This tube links the valve housing of a pool cleaner to its hose coupling and carries suction of 0.3 bar and a 60 N pull from the hose. Measured up the axis from the foot's centre, the ABS housing ends in a taper, 48.0 mm at 144 and 47.7 mm at 160, with ports out to 42.4 mm diameter that must stay open; a 29 mm inner tube runs through with water round it, and shell ribs with 47.2 mm seats stand at 165 and 277. A collar of 46.3 mm bore is clamped down at 308.2, a 46 × 1.5 O-ring sits at 319 to 321, a hand-tight nut with a round 46 × 4 thread, 0.95 mm deep, engages from 326.5, and the end at 371 carries a 43.4 mm washer and lets in a 37.8 mm skirt down to 360; we make 30,000 a year.

The joint to the housing is permanent and must be tight, so I use the same plastic, ABS, and a 16 mm taper socket for solvent welding. It gives some 2,300 mm² of joint for a 60 N pull.

The tube is 47 mm outside, with a wall that thickens upward from 2 mm; there 0.3 bar stresses it by 0.03 × 23.5 / 2 = 0.35 MPa. The socket is wider than the tube, and its step bears on the shell's rib at 165 when the hose pulls.

A long core forms the bore, which narrows from 43 to about 38 mm and still leaves at least 4.5 mm round the inner tube. A short core from the top meets it at 357, just below the skirt.

A 48.4 mm ledge carries the clamped collar. Above it come a plain 46 mm seat for the O-ring and two and a half turns of round thread. Split cavities form the thread, so no unscrewing is needed.

CAD program (build123d, mm):

```python
"""Outer tube."""

import math
from build123d import *

DRAFT, CORE_DRAFT, SHUT_OFF = 1.5, 0.6, 3.5
SLOPE, CORE_SLOPE, SHUT_SLOPE = (math.tan(math.radians(angle)) for angle in (DRAFT, CORE_DRAFT, SHUT_OFF))
LAND_GAP = 0.2  # from the top of the ring round the shell's neck, at 308, up to the top of the ledge
SEAT_U = 20
CHAMBER_BORE = 23
CHAMBER_WALL = 2.3
CHAMBER_U = 160
PORT_R = 19.9
PORT_W = 2.6
CUP_U, CUP_TOP, OUTER_R, OUTER_WALL, OUTER_TO, LEDGE_R = 144, 164, 23.5, 2, 371, 24.2
THREAD_D, THREAD_PITCH, THREAD_FROM, THREAD_TURNS, THREAD_PLAY = 46, 4, 326.5, 2.5, 0.2
THREAD_DEPTH, THREAD_ROUND, THREAD_FLANK = 0.95, 1.1, 35  # shallow enough for the nut to strip off its core
STEM_R, STEM_BORE = 21.05, 19.2
NECK_RING_U = 308
SLEEVE_U = 319
CORD = 1.5  # O-ring 46 x 1.5
SWIVEL_SKIRT_U = 360
GLAND_U = SLEEVE_U + 1.5 * CORD
NUT_BORE = THREAD_D / 2 + THREAD_PLAY
THREAD_ROOT_R = NUT_BORE - THREAD_DEPTH - THREAD_PLAY
THREAD_TO = THREAD_FROM + (THREAD_TURNS + 0.5) * THREAD_PITCH


def chamber_r(u):
    return CHAMBER_BORE + CHAMBER_WALL - CORE_SLOPE * (u - SEAT_U)


def lines(*points):
    return list(Wire.make_polygon([(r, 0, z) for r, z in points], close=False).edges())


def thread_ridge(crest, way, u, turns):
    """A rounded right-hand ridge that starts on the x axis at u. way: 1 outside on the tube, -1 inside in the nut."""
    depth, flank = THREAD_DEPTH + 0.4, math.radians(THREAD_FLANK)
    low, half = THREAD_ROUND * (1 - math.sin(flank)), THREAD_ROUND * math.cos(flank)
    foot = half + (depth - low) * math.tan(flank)
    sides = [(crest - way * down, z) for down, z in ((low, half), (depth, foot), (depth, -foot), (low, -half))]
    section = Face(Wire([*lines(*sides), Edge.make_three_point_arc(*[(r, 0, z) for r, z in (sides[-1], (crest, 0), sides[0])])]))
    half_turn = Solid.sweep(section, Wire([Edge.make_helix(THREAD_PITCH, THREAD_PITCH / 2, crest)]), is_frenet=True)
    return [Location((0, 0, u + k * THREAD_PITCH / 2), 180 * k) * half_turn for k in range(round(2 * turns))]


def outer_tube_bore():
    """(r, u) from the cup to the stem."""
    bore = OUTER_R - OUTER_WALL
    return [(chamber_r(CUP_U) + 0.5, CUP_U), (chamber_r(CUP_U) + 0.03, CUP_U + 0.6), (chamber_r(CHAMBER_U) + 0.03, CHAMBER_U), (PORT_R + PORT_W / 2 + 0.5, CHAMBER_U), (bore, CUP_TOP - 1),
            (STEM_BORE - 0.15, SWIVEL_SKIRT_U - 3), (STEM_BORE, OUTER_TO - 0.4), (STEM_BORE + 0.4, OUTER_TO)]


cup, seat, ledge = chamber_r(CUP_U) + OUTER_WALL + 0.1, THREAD_D / 2, NECK_RING_U + LAND_GAP
with BuildPart() as tube:
    with BuildSketch(Plane.XZ):
        Polygon(*outer_tube_bore(), (STEM_R - 0.3, OUTER_TO), (STEM_R, OUTER_TO - 0.5), (STEM_R, THREAD_TO + 2), (THREAD_ROOT_R, THREAD_TO), (THREAD_ROOT_R, GLAND_U + 3), (seat, GLAND_U + 1), (seat, ledge), (LEDGE_R, ledge),
                (LEDGE_R, ledge - 2), (OUTER_R, ledge - 3), (OUTER_R, CUP_TOP), (cup - 1.5, CUP_TOP), (cup, CUP_TOP - 1.5), (cup, CUP_U), align=None)
    revolve(axis=Axis.Z)
    add(thread_ridge(seat, 1, THREAD_FROM, THREAD_TURNS))

result = tube.part
```
